An upright shaft carries the sprung, circling head of a toy. Heights are from the top of the gearbox, up positive.

1. The head's hub is pressed on from 0 to +10.5 and rests on the gearbox.
2. A bevel wheel is pressed on from -22.5 to -15.8. Its boss is 7.4 mm across and should keep about 1.5 mm of wall.
3. Plain acetal bearings hold the shaft from -15.6 to -13.6 and from -3 to 0.
4. Hub, wheel and bearings will be bored to suit the shaft.
5. Speed is about 180 rpm, with up to 0.15 N m.
6. Worst case: a child folds the head over and pulls. The neck spring then puts 0.7 N m of bending into the hub, and 70 N acts sideways 26 mm up.
7. It must not take a set. 300,000 are needed a year.

Bending decides this shaft. It peaks at the top of the upper bearing: 0.7 N m from the spring plus 70 N × 26 mm = 1.82 N m, so about 2.5 N m.

A 3 mm shaft would see 950 MPa and bend. At 4 mm it is 2,520/6.28 = 401 MPa, and the bevel wheel's boss still keeps 1.7 mm of wall. That stress is too near the yield of plain low-carbon heading wire, so I choose the bolt steel 23MnB4, hardened and tempered.

The shaft is one plain diameter, 33 mm long, from the underside of the wheel to the floor of the hub's bore. It needs no shoulder, because the hub rests on the gearbox and sets the height.

Both ends have a 0.3 mm chamfer to start the press fits. At this volume it is made from wire on a heading machine and knurled for the hubs, with no turning.

The model, in CadQuery:

```python
"""Neck shaft, upright along Z. Z = 0 is its lower end, 22.5 mm below the top of the gearbox."""

import cadquery as cq

THICK_SHAFT = 4
NECK_SHAFT_LONG = 33

result = (
    cq.Workplane("XY")
    .circle(THICK_SHAFT / 2)
    .extrude(NECK_SHAFT_LONG)
    .faces("<Z or >Z")
    .edges()
    .chamfer(0.3)
)
```
